Twelve a year are wanted of a piece that holds a crossed-roller bearing in the front of a tubular robot link and keeps its grease in.

- The bearing's outer ring, Ø96 outside, lies flush with the link's front face, within the tolerance on its width. Its front may be touched only outside Ø92.
- The link is Ø108, with eight ribs 7 mm wide to Ø116. On half of the links the ribs run into a collar over the first 8 mm, Ø112 with eight lobes 8 mm wide to Ø118. On Ø102, in line with the ribs, are eight M3 threads.
- Through the middle turns a Ø84 sleeve. An O-ring of 1.5 mm cord lies in it, on a root of Ø81.8, with its middle 2.4 mm in front of the bearing.
- A yoke turns 11 mm in front of the link's face, and nothing may reach it.

Bending of 250 N·m tries to tip the bearing out of its seat.

The piece must press on the bearing, not on the link. A lip between Ø92 and Ø95.6 stands 0.3 mm proud of the flange, so the screws always clamp the outer ring, whatever its exact width. They stand 3.2 mm outside the lip, so the flange bends as they are tightened: at about 0.6 kN each its lobes come down on the ribs, and from there only 69% of any further pull reaches the bearing.

Tipping loads the worst of eight screws with 4 × 250 / (8 × 0.102) = 1.2 kN. To keep that much on the lip, each is tightened to at least 0.6 + (1.2 − 0.6) / 0.69 = 1.5 kN, which M3 carries. They are countersunk in a flange that is 3.7 mm thick, so no head stands toward the yoke. The whole part is 4 mm thick.

As drawn it misses one need: of each screw's 1.5 kN, 0.3 kN presses on the link. The part must become 6 mm thick, with its lip 0.6 mm proud and screws 2 mm longer. At 1.5 kN each the lobes then come down by 0.3 × (1.5 / 0.6) × (3.7 / 5.4)³ = 0.24 mm and stay clear of the link, and 5 mm is left before the yoke.

The seal runs in a Ø84.4 bore. It leaves 1.3 mm for the 1.5 mm cord and clears the sleeve by 0.2 mm. A 0.5 mm lead-in at each end lets the O-ring enter unhurt.

Outside it is Ø112, with eight lobes to Ø118 that cover the ends of the ribs.

I turn it from thick 6061 tube, with clamping face and seal bore in one chucking, and mill the lobes afterwards.

The model, in build123d:

```python
"""Roll retainer."""

from dataclasses import dataclass
from math import acos, cos, degrees, radians, sin
from build123d import *

PITCH = {3: 0.5, 4: 0.7, 5: 0.8, 6: 1, 8: 1.25, 10: 1.5}
CLEAR = {3: 3.4, 4: 4.5, 5: 5.5, 6: 6.6}
SINK = 6.72  # head of an ISO 10642 M3 screw
LEAD_IN = 0.5
BLEND = 6.5  # inside corners of milled outlines
OUTER_SHOULDER = 92
SEAL_BORE = 84.4
RETAINER_T, RETAINER_PCD, RETAINER_LIP, RETAINER_LIP_D = 4, 102, 0.3, 95.6
RIB_COUNT = 8
END_RING_D = 112
END_LOBE_D = 118
END_LOBE_W = 8


def polar(r, angle):
    return r * cos(radians(angle)), r * sin(radians(angle))


def ring(pcd, count, start=0.0):
    return [polar(pcd / 2, start + 360 * i / count) for i in range(count)]


def facing(way, at):
    """The plane at that coordinate whose normal is the way named."""
    axis = "xyz".index(way[1])
    normal = [(1 if way[0] == "+" else -1) * (i == axis) for i in range(3)]
    return Plane([at * (i == axis) for i in range(3)], x_dir=(0, 1, 0) if axis == 0 else (1, 0, 0), z_dir=normal)


@dataclass
class Holes:
    """Like holes, each at a place whose z points out of the metal."""
    places: list
    d: float
    depth: float
    kind: str = "drill"  # or tap, ream
    blind: bool = False
    sink: float = 0
    counterbore: tuple = ()

    @property
    def drill_d(self):
        return {"drill": self.d, "tap": self.d - PITCH.get(self.d, 0), "ream": round(self.d - 0.2, 1)}[self.kind]

    @property
    def drill_depth(self):
        return self.depth + {"drill": 0, "tap": 3 * PITCH.get(self.d, 0), "ream": 1}[self.kind] * self.blind


def on(way, at, points):
    """Places on a face; points are its other two coordinates, in the order x, y, z."""
    axis = "xyz".index(way[1])
    return [Location(facing(way, at).shift_origin((*p[:axis], at, *p[axis:]))) for p in points]


def drill(*groups):
    for h in groups:
        half = [(0, 0), (h.d / 2, 0), (h.d / 2, -h.depth)]
        if h.sink:
            half[1:2] = [(h.sink / 2, 0), (h.d / 2, (h.d - h.sink) / 2)]
        if h.counterbore:
            half[1:2] = [(h.counterbore[0] / 2, 0), (h.counterbore[0] / 2, -h.counterbore[1]), (h.d / 2, -h.counterbore[1])]
        if h.blind and h.kind != "drill":
            half += [(h.drill_d / 2, -h.depth), (h.drill_d / 2, -h.drill_depth)]
        half.append((0, -h.drill_depth - 0.3 * h.drill_d * h.blind))
        half = [(0, 0.5), (half[1][0], 0.5), *half[1:]]
        tool = Solid.revolve(Face(Wire.make_polygon([(r, 0, z) for r, z in half])), 360, Axis.Z)
        with Locations(*h.places):
            add(tool, mode=Mode.SUBTRACT)


def corners(profile):
    """(radius, z) of a turned profile of (diameter, z); a third number chamfers that corner."""
    points, out = [Vector(p[0] / 2, p[1]) for p in profile], []
    for i, p in enumerate(profile):
        here = points[i]
        out += [here + (points[j % len(points)] - here).normalized() * p[2] for j in (i - 1, i + 1)] if len(p) > 2 else [here]
    return [(p.X, p.Y) for p in out]


def half_section(profile):
    with BuildSketch(Plane.XZ) as sketch:
        add(Face(Wire.make_polygon(corners(profile))))
    return sketch.sketch


def ribbed(root_d, tip_d, width, angles, blend):
    """A circle with ribs whose flanks are arcs of the blend radius."""
    root, tip = root_d / 2, tip_d / 2
    top = degrees(width / 2 / tip)
    foot = top + degrees(acos((tip ** 2 + (root + blend) ** 2 - blend ** 2) / (2 * tip * (root + blend))))
    at = lambda r, a: (r * cos(radians(a)), r * sin(radians(a)))
    with BuildSketch() as sketch:
        with BuildLine():
            for a, b in zip(angles, [*angles[1:], angles[0] + 360]):
                RadiusArc(at(root, a - foot), at(tip, a - top), blend)
                ThreePointArc(at(tip, a - top), at(tip, a), at(tip, a + top))
                RadiusArc(at(tip, a + top), at(root, a + foot), blend)
                ThreePointArc(at(root, a + foot), at(root, (a + b) / 2), at(root, b - foot))
        make_face()
    return sketch.sketch


def retainer_profile(outside):
    """Its lip, at z = 0, clamps the bearing's outer ring; it stands proud, so that it meets the ring before the flange meets the link."""
    return [(SEAL_BORE, -RETAINER_T, LEAD_IN), (outside, -RETAINER_T), (outside, -RETAINER_LIP), (RETAINER_LIP_D, -RETAINER_LIP), (RETAINER_LIP_D, 0),
            (OUTER_SHOULDER, 0), (OUTER_SHOULDER, -0.5), (SEAL_BORE, -0.5, LEAD_IN)]


RIB_ANGLES = [360 * i / RIB_COUNT for i in range(RIB_COUNT)]
ROLL_RETAINER_SCREWS = ring(RETAINER_PCD, RIB_COUNT)


def end_ring(z):
    return Plane.XY.offset(z) * ribbed(END_RING_D, END_LOBE_D, END_LOBE_W, RIB_ANGLES, BLEND)


ROLL_RETAINER_SINKS = [Holes(on("-z", -RETAINER_T, ROLL_RETAINER_SCREWS), CLEAR[3], RETAINER_T, sink=SINK)]

with BuildPart() as retainer:
    revolve(half_section(retainer_profile(END_LOBE_D + 2)), Axis.Z)
    extrude(end_ring(-RETAINER_T), RETAINER_T, mode=Mode.INTERSECT)
    drill(*ROLL_RETAINER_SINKS)

result = retainer.part
```
